This part lets a flag travel round its pole. It turns on a fixed journal 30.5 mm in diameter, in a gap 3 mm high between two flat faces, each 37 mm across. The body below the gap is 38 mm across.

A hook of 4 mm round wire hangs from the part, just outside that body, and must swing loosely. The hook is threaded in by a flattened end just under 5 mm wide. In gusts it pulls 50 N, sideways or along the pole's axis.

The part must turn endlessly with light grease, outdoors, in rain and salt air, without rust. Cloth will brush its edge. It should look like satin metal. We need 60,000 a year, and it has to be cheap.

A flat plate does the whole job, so at 60,000 a year it is pierced and blanked from strip in a progressive die. I choose aluminium 5052-H32, which resists salt air, then tumble it to round the edges and clear anodise it.

It is 2.5 mm thick, leaving 0.5 mm of end play in the gap. The large hole is 30.9 mm, for 0.4 mm of play on the journal. The rim is 37.5 mm across, so both faces guide it.

The hook's hole is 5.2 mm: it passes the flattened end and leaves the wire 1.2 mm of play. Its centre is 22 mm from the axis, which puts its inner edge 0.4 mm outside the body. A 6.5 mm radius round it leaves 3.9 mm of metal, and straight flanks run from there to the rim. With 50 N at most 6.1 mm outside the faces, the webs see under 45 MPa (305 N mm / 6.9 mm³).

CAD program (CadQuery, mm):

```python
"""Lug plate."""

from math import acos, cos, sin
import cadquery as cq

JOURNAL_D = 30.5  # the fixed journal that carries the plate
PLATE_T = 2.5
PLATE_D = 37.5
PLATE_HOLE_D = JOURNAL_D + 0.4
LUG_X = 22
LUG_R = 6.5
LUG_HOLE_D = 5.2

flank = acos((PLATE_D / 2 - LUG_R) / LUG_X)
ring_x, ring_y = PLATE_D / 2 * cos(flank), PLATE_D / 2 * sin(flank)
lug_x, lug_y = LUG_X + LUG_R * cos(flank), LUG_R * sin(flank)

plate = (
    cq.Workplane("XY")
    .moveTo(ring_x, ring_y)
    .threePointArc((-PLATE_D / 2, 0), (ring_x, -ring_y))
    .lineTo(lug_x, -lug_y)
    .threePointArc((LUG_X + LUG_R, 0), (lug_x, lug_y))
    .close()
    .moveTo(0, 0)
    .circle(PLATE_HOLE_D / 2)
    .moveTo(LUG_X, 0)
    .circle(LUG_HOLE_D / 2)
    .extrude(PLATE_T)
)

result = plate
```
